On top of a glider's fin sits a flat antenna for GPS and satellite messages. This part covers it. Datum: the antenna's centre on the base plate's top face; x aft, y to starboard, in mm.

- Base plate: six-sided, with corners at (-39, 0), (-4, ±52), (68, ±46) and (111, 0), each rounded by 9 mm. The cover is bonded to it and must meet its edge without a step.
- Antenna: ceramic, 25 x 25 x 4 mm, fed from below.
- It must pass radio waves at about 1.6 GHz.
- Sea pressure 2 MPa, over and over, so there must be no trapped air.
- It should shed weed and lines, and crews will knock it on deck.
- Above the base nothing limits the height, but drag matters.
- 100 a year.

A hollow cover would have to carry 2 MPa over its whole roof. A solid one with a pocket just large enough for the antenna carries nothing, as long as glue fills every gap. So I make it solid, with a pocket 25.4 mm square and 4.2 mm deep: 0.2 mm of glue all round and above.

Nylon lets the signal through, and sintered PA12 gives this shape without a mould, which suits a hundred a year. It is painted afterwards. Glue and nylon right against a ceramic antenna lower its frequency a little, and its band is narrow, so the antenna must be bought tuned for this cover.

The cover is 8 mm high, which leaves 3.8 mm of nylon over the antenna's middle against knocks. The lower edge follows the base plate exactly. From there the sides draw in by 2 mm at 3 mm height, 9 mm at 6 mm and 20 mm at the top, in one smooth curve, so weed and lines slide off.

The model, in CadQuery:

```python
"""Antenna cap. The brief's datum, the antenna's centre on the base plate's top face, lies at (108, 0, 195) here; x and y run the same way."""

import cadquery as cq

CAP_OUTLINE, CAP_Z = [(69, 0), (104, -52), (176, -46), (219, 0), (176, 46), (104, 52)], (191, 195, 203)
PATCH_X = 108


def cap_section(z, inset):
    middle = (CAP_OUTLINE[0][0] + CAP_OUTLINE[3][0]) / 2
    section = cq.Wire.makePolygon(
        [cq.Vector(middle + (x - middle) * (1 - inset / 75), y * (1 - inset / 52), z) for x, y in CAP_OUTLINE],
        close=True,
    )
    return section.fillet2D(9, section.Vertices())


cap = cq.Workplane(
    obj=cq.Solid.makeLoft(
        [cap_section(CAP_Z[1], 0), cap_section(CAP_Z[1] + 3, 2), cap_section(CAP_Z[1] + 6, 9), cap_section(CAP_Z[2], 20)]
    )
)
# the patch is bedded in glue, with no air round it
patch = cq.Workplane("XY", origin=(PATCH_X, 0, CAP_Z[1])).box(25.4, 25.4, 4.2, centered=(True, True, False))

result = cap.cut(patch)
```
